An upright air cylinder balances the weight of a router's ram, and it needs a backbone on the saddle, a flat steel plate 30 mm thick. Take the underside of the cylinder's foot plate as datum. The foot plate is 12 mm thick and welded to this part; the cylinder above it is 951 mm long and 75 mm square, its axis 48.5 mm in front of the saddle. A second plate steadies its upper end. The saddle backs the part up to 310 mm height and ends 26 mm left of the cylinder's axis; up to 140 mm it holds other sunk screws. Guide parts begin 65 mm right of the axis. The cylinder presses down with 1.7 kN. Twelve a year, in a dusty hall.

Only 11 mm lie between the saddle and the cylinder's back, so I use bright flat bar, 80 × 10 mm, which leaves 1 mm free. S235 welds readily to the foot plate. A bead on top of that plate would foul the cylinder, and the push pulls the joint open just there. So the plate's rear edge is bevelled from below, welded through all 12 mm and dressed flush on both faces; over the 77 mm where the two meet, the push then makes about 35 MPa. Under the plate, the heads of the cylinder's two rear screws come within 4 mm of the bar and sit on this weld, so their holes are drilled after welding. The bar is sawn to 963 mm: the foot plate's 12 mm plus the cylinder's 951 mm. A cylinder with so long a stroke may come a few millimetres longer, so it is measured first and the bar sawn to suit.

The cylinder's push acts 43.5 mm in front of the bar's middle and makes 73 N m. If nothing backed the bar, that would be 55 MPa, and 69 MPa across the lower two M8 threads, where 64 mm of its width is left; S235 yields at 235 MPa. In fact the push presses its lower end against the saddle.

Four M8 threads, 215 and 290 mm up, take screws from behind the saddle, above the sunk heads. With M8 × 40 screws through the 30 mm saddle, the full 10 mm of thread is used. Two M5 holes in the upper end hold the steadying plate. The bar's flat drawn faces need no milling, and the threads are masked for paint.

The model, in OpenSCAD:

```openscad
/* Cylinder post: y runs up from the foot plate's underside, and z forward from the saddle.
x = 0 is the bar's middle, 4 mm left of the cylinder's axis. */

$fn = 96;

BEDDING = 3;
WALL_TOP = 1150;
RAIL_30_TOP = 45;
BED_SEAT = 12;
GUIDE_HEIGHT = BEDDING + BED_SEAT + RAIL_30_TOP;
PED_Z = WALL_TOP + GUIDE_HEIGHT;
PED_HEIGHT = 375;
BEAM_FOOT = 15;
BEAM_HEIGHT = 300;
BEAM_Z = PED_Z + PED_HEIGHT + BEAM_FOOT + BEAM_HEIGHT / 2;
CYL_X = -164;
CYL_STROKE = 830;
CYL_LENGTH = CYL_STROKE + 121;
CYL_Z = 1762;
CYL_POST = 80;
CYL_POST_THICK = 10;
CYL_POST_X = -168;
CYL_FOOT = 12;
CYL_POST_SCREWS = [[-175, 215], [-145, 215], [-175, 290], [-145, 290]];
M5_COARSE = 0.8;
M5_TAP_DRILL = 4.2;
eps = 0.01;

CYL_POST_LENGTH = CYL_FOOT + CYL_LENGTH;
CYL_TOP_SCREWS = [for (s = [-1, 1]) CYL_POST_X - CYL_X + s * 15];

low = CYL_Z - CYL_FOOT - BEAM_Z;

// Goes down from z = 0, the face that it opens.
module drill(diameter, depth) {
    translate([0, 0, -depth])
        cylinder(d = diameter, h = depth + eps);
}

module tap_blind(size, tap_drill, pitch, depth) {
    drill(size, depth);
    drill(tap_drill, depth + 3 * pitch);
}

module post() {
    difference() {
        translate([-CYL_POST / 2, 0, 0])
            cube([CYL_POST, CYL_POST_LENGTH, CYL_POST_THICK]);

        for (p = CYL_POST_SCREWS)
            translate([p[0] - CYL_POST_X, p[1] - low, CYL_POST_THICK])
                drill(8, CYL_POST_THICK + eps);

        for (x = CYL_TOP_SCREWS)
            translate([x + CYL_X - CYL_POST_X, CYL_POST_LENGTH, CYL_POST_THICK / 2])
                rotate([-90, 0, 0])
                    tap_blind(5, M5_TAP_DRILL, M5_COARSE, 12);
    }
}

post();
```
